- An upright at the rear of a feeder's platform. It carries a rod on which long plastic tubes rest, and sets their slope.
- Datum: the M3 pivot screw in the platform's side edge.
- Platform: 6 mm thick, the screw at mid-height. The arm stands in an open notch 13 mm wide and 2.5 mm deep, and must not stand out of it. With the screw slack it must lean 8° each way.
- Rod: 10 mm round, level, standing out from the arm's inner face. An M3 screw and washer clamp it from outside. Its centre must be adjustable from 10 to 64 mm above the pivot without steps.
- Load: 50 N down or sideways at the rod, at any height.
- It shakes with the platform, 0.25 mm each way at 55 Hz.
- Handled often, dry indoors. 300 a year.

The notch allows only 2.5 mm of thickness, and a sideways push bends the arm in just that direction. The material has to make up for it.

With the rod at the top, 50 N acts 64 mm above the pivot. The weakest section is at the 3.4 mm screw hole: 50 × 64 / ((12 − 3.4) × 2.5² / 6) = 357 MPa. Hard-rolled 301 stainless yields above 500 MPa, so the arm springs back. At 2 mm the stress would be 558 MPa, more than I can count on. Stainless also needs no plating that the sliding rod would scrape off.

The arm is 12 mm wide. In a notch 13 mm wide and 6 mm high that gives the 8° of lean before its edges touch.

One slot, 3.6 mm wide, runs from 10 to 64 mm above the pivot. The rod's screw slides in it, and friction holds any height once tightened. Above the slot 3.2 mm of metal closes the end.

It is a flat part, so it is laser cut, then tumbled to take the edges off for the operator's fingers.

CAD program (OpenSCAD, mm):

```openscad
// Tall arm.

$fn = 96;

CLEAR = 3.4;  // M3 clearance hole
ARM_W = 12;
ARM_T = 2.5;
ARM_FOOT = 3.5;
ARM_SLOT = 3.6;
SLOT_FROM = 10;
SLOT_END = 5;
TALL_L = 69;
CORNER_R = 1;
eps = 0.01;

module slot(from, to, width) {
    hull()
        for (y = [from, to])
            translate([0, y]) circle(d = width);
}

module arm(length) {
    difference() {
        linear_extrude(ARM_T)
            translate([-ARM_W / 2, -ARM_FOOT])
                offset(r = CORNER_R) offset(delta = -CORNER_R)
                    square([ARM_W, length + ARM_FOOT]);

        translate([0, 0, -eps])
            linear_extrude(ARM_T + 2 * eps) {
                circle(d = CLEAR);
                slot(SLOT_FROM, length - SLOT_END, ARM_SLOT);
            }
    }
}

arm(TALL_L);
```
